A lamp inside the sealed plastic hull of an inspection robot sheds 2.3 W steadily, and four times that for 5 s in every minute; this part carries its circuit board and takes the heat to a metal lug. Measure from the middle of the board's back. The board is 9.4 wide and 16.4 high, and its two wires leave through the back, 6.2 mm above the middle. The lug's flat top, 13 x 12 mm, lies 29 mm below, with an M3 thread 61.7 mm behind and 5.5 mm toward the hull's side. The hull's side wall is 16 mm away, to the left as seen from in front of the lamp, and beside the lug a boss stands 3 mm out of it. To the right another wall is 10 mm away, but it reaches only 5.4 mm below the middle, and the part may pass under it. A sloping wall, 51 degrees from horizontal, crosses the board's plane 16.6 mm below the middle and runs down and backward. Two printed cheeks, 10.4 mm apart, stop the part at the board's plane. The lug stays at about 40 °C, and the board's cut-out opens at 90 °C. 200 are needed a year.

Heat has to travel about 85 mm round a sloping wall, so I want one unbroken piece of a very good conductor. Nearly pure aluminium, 1050, conducts better than the structural alloys and bends easily. It is laser-cut from 3 mm sheet and bent twice, by 39 and 51 degrees, so that the middle runs parallel to the sloping wall. The inside radius is 4 mm.

The ear is 21.5 mm wide, which backs the board except at its wires and reaches over both cheeks. The leg widens to 36.5 mm. At 2.3 W the drop from board to screw is 2.3/230 x (0.039/64.5 + 0.045/109.5) x 10⁶, about 10 K; with a burst every minute the mean is 2.9 W, and the drop 13 K. The piece weighs some 24 g, so the 46 J of a 5 s burst warm it by about 2 K on average. But in 5 s the heat gets only part of the way down the leg: the 6.9 W that a burst adds warm the ear behind the board by up to 2 x 6.9/(64.5 x 0.23) x √(94 x 5/π), about 11 K. From a lug at 40 °C the ear so reaches some 64 °C, which leaves 26 K for the board and the joints before the cut-out opens.

A notch open at the top lets the soldered wires be laid in from above. The screw hole is 3.8 mm, to take up the scatter between printed hull and lug.

The model, in FreeCAD:

```python
"""Lamp spreader. An ear that carries the lamp's board, and a leg that takes its heat to the metal lug, and so out of the hull. The origin lies on the ear's back, 3 mm behind the middle of the board's back; +x is inboard, +y up and +z along the lamp's beam."""

import math
import FreeCAD as App
import Part
from FreeCAD import Vector

WHEELBASE = 176
TYRE_D = 140
AXLE_Z = TYRE_D / 2
HULL_L = 316
BELLY_Z = 50
BELLY_L = 206
CHIN_Z = 119
CHIN_ANGLE = math.degrees(math.atan2(CHIN_Z - BELLY_Z, (HULL_L - BELLY_L) / 2))
LAMP_X = 59
LAMP_Z = 130
LAMP_WIRE_Y = -6.2
LAMP_WIRE_SLOT = (7.5, 3.5)
HULL_SINK_AT = 8.3
SPREADER_T, SPREADER_R, SPREADER_KNEE, SPREADER_EAR = 3, 4, 16, (9, 8.5)  # its first bend under the lamp's middle; the ear's reach inboard and upward
SPREADER_NECK, SPREADER_LEG, SPREADER_OUT, SPREADER_IN, SPREADER_HOLE_D = 14, 68, 12.5, 24, 3.8  # the leg's start and end behind the ear, and its reach toward the hull's side and middle
HEAT_LUG_H = 31
HEAT_SCREW_X = 64.5
SPREADER_DROP = LAMP_Z - AXLE_Z - HEAT_LUG_H  # from the lamp's middle to its leg's underside
SPREADER_BENDS = (90 - CHIN_ANGLE, CHIN_ANGLE)  # between them it follows the sloping wall
SPREADER_HEEL = SPREADER_T - (SPREADER_DROP - SPREADER_KNEE) / math.tan(math.radians(CHIN_ANGLE))  # the second bend, from the ear's back
SPREADER_SCREW = (LAMP_X - HEAT_SCREW_X, (WHEELBASE - HULL_L) / 2 + HULL_SINK_AT + SPREADER_T)  # inboard, and from the ear's back


def rounded_plate(length, width, height, corner, radius):
    """A box of the spreader's thickness, with its four edges across the thickness rounded."""
    box = Part.makeBox(length, width, height, corner)
    return box.makeFillet(radius, [e for e in box.Edges if abs(e.Length - SPREADER_T) < 1e-6])


def spreader_notch():
    """The lamp's wires are laid into it from above."""
    corner = Vector(-LAMP_WIRE_SLOT[0] / 2, -LAMP_WIRE_Y - LAMP_WIRE_SLOT[1] / 2, 0)
    return rounded_plate(LAMP_WIRE_SLOT[0], SPREADER_EAR[1], SPREADER_T, corner, 1.5)


(ear_in, ear_h), (first, second) = SPREADER_EAR, (SPREADER_T * math.tan(math.radians(angle / 2)) for angle in SPREADER_BENDS)
outer = [(-SPREADER_KNEE, SPREADER_T), (-SPREADER_DROP, SPREADER_HEEL)]
inner = [(SPREADER_T - SPREADER_DROP, SPREADER_HEEL - second), (first - SPREADER_KNEE, 0)]
bent = [(ear_h, 0), (ear_h, SPREADER_T), *outer, (-SPREADER_DROP, -SPREADER_NECK - 3), (SPREADER_T - SPREADER_DROP, -SPREADER_NECK - 3), *inner]
profile = Part.makePolygon([Vector(-SPREADER_OUT, y, z) for y, z in bent + bent[:1]])
plate = Part.Face(profile).extrude(Vector(SPREADER_OUT + ear_in, 0, 0))
for corners, radius in ((outer, SPREADER_R + SPREADER_T), (inner, SPREADER_R)):
    middles = [Vector((ear_in - SPREADER_OUT) / 2, y, z) for y, z in corners]
    plate = plate.makeFillet(radius, [e for e in plate.Edges if any((e.CenterOfMass - m).Length < 0.01 for m in middles)])

leg = rounded_plate(SPREADER_IN + SPREADER_OUT, SPREADER_T, SPREADER_LEG - SPREADER_NECK, Vector(-SPREADER_OUT, -SPREADER_DROP, -SPREADER_LEG), 3)
hole = Part.makeCylinder(SPREADER_HOLE_D / 2, SPREADER_T + 2, Vector(SPREADER_SCREW[0], -SPREADER_DROP - 1, SPREADER_SCREW[1]), Vector(0, 1, 0))
plate = plate.fuse(leg.cut(hole)).removeSplitter()
plate = plate.cut(spreader_notch())

result = plate
Part.show(result)
```
